Two pins on a tool changer's coupling face line up each tool as it comes on. Heights count from that face.

- Below: a steel flange 14 mm thick with an 8.00 mm hole, then a looser 8.1 mm pocket that ends at −27 mm.
- An M5 set screw comes in from the side at −20.5 mm and has to keep the pin from being pulled out.
- Above: an 8 mm bush in the tool, which bears on the first 6 mm. The pin has to lead itself into it.
- A 23 mm high boss beside the pins should enter the tool first.
- If the faces slip in an emergency stop, each pin takes 4.9 / 2 = 2.45 kN sideways.
- Tools come on and off all day, in oil and metal dust. Worn pins are replaced from the front.
- Two per unit: 1,000 a year.

Constant sliding in a gritty bush wants a hard surface that doesn't rust: 420 stainless, turned from both ends, hardened and ground centreless. At 7.98 mm the pin slips into the flange by hand, so it can be replaced.

It rises 18.5 mm, so the boss enters 4.5 mm earlier. The first 6 mm are cylindrical and locate the tool. Above them the pin tapers at about 7° a side to a round nose of 2.7 mm radius, which finds the bush.

Side load acts on average 3 mm above the face: 2,450 × 3 = 7,350 N mm on a section modulus of 50 mm³ gives 147 MPa, low for hardened steel.

A neck of 6.4 mm, 5.6 mm wide, lies at the set screw's height. The screw seats in it, so the pin can't be drawn out, and any burr it raises stays below the ground diameter.

CAD program (CadQuery, mm):

```python
"""Alignment pin."""

import math
import cadquery as cq

EDGE = 0.4
PIN_D = 8
PIN_H = 18.5
PIN_LAND = 6
PIN_NOSE_R = 2.7
PIN_DEPTH = 27
PIN_PLAY = 0.02
PIN_NECK_Z, PIN_NECK_D, PIN_NECK_W = -20.5, 6.4, 5.6  # the set screw's seat


def sin(angle):
    return math.sin(math.radians(angle))


def cos(angle):
    return math.cos(math.radians(angle))


PIN_SHANK_R = (PIN_D - PIN_PLAY) / 2
PIN_NOSE_Z = PIN_H - PIN_NOSE_R
PIN_TAPER = math.degrees(math.atan2(PIN_SHANK_R, PIN_NOSE_Z - PIN_LAND) - math.asin(PIN_NOSE_R / math.hypot(PIN_SHANK_R, PIN_NOSE_Z - PIN_LAND)))
PIN_NOSE_START = (PIN_NOSE_R * cos(PIN_TAPER), PIN_NOSE_Z + PIN_NOSE_R * sin(PIN_TAPER))
PIN_NOSE_MID = (PIN_NOSE_R * cos((90 + PIN_TAPER) / 2), PIN_NOSE_Z + PIN_NOSE_R * sin((90 + PIN_TAPER) / 2))

result = (
    cq.Workplane("XZ")
    .moveTo(0, PIN_H)
    .lineTo(0, -PIN_DEPTH)
    .lineTo(PIN_SHANK_R - EDGE, -PIN_DEPTH)
    .lineTo(PIN_SHANK_R, -PIN_DEPTH + EDGE)
    .lineTo(PIN_SHANK_R, PIN_NECK_Z - PIN_NECK_W / 2)
    .lineTo(PIN_NECK_D / 2, PIN_NECK_Z - PIN_NECK_W / 2)
    .lineTo(PIN_NECK_D / 2, PIN_NECK_Z + PIN_NECK_W / 2)
    .lineTo(PIN_SHANK_R, PIN_NECK_Z + PIN_NECK_W / 2)
    .lineTo(PIN_SHANK_R, PIN_LAND)
    .lineTo(*PIN_NOSE_START)
    .threePointArc(PIN_NOSE_MID, (0, PIN_H))
    .close()
    .revolve(360, (0, 0), (0, 1))
)
```
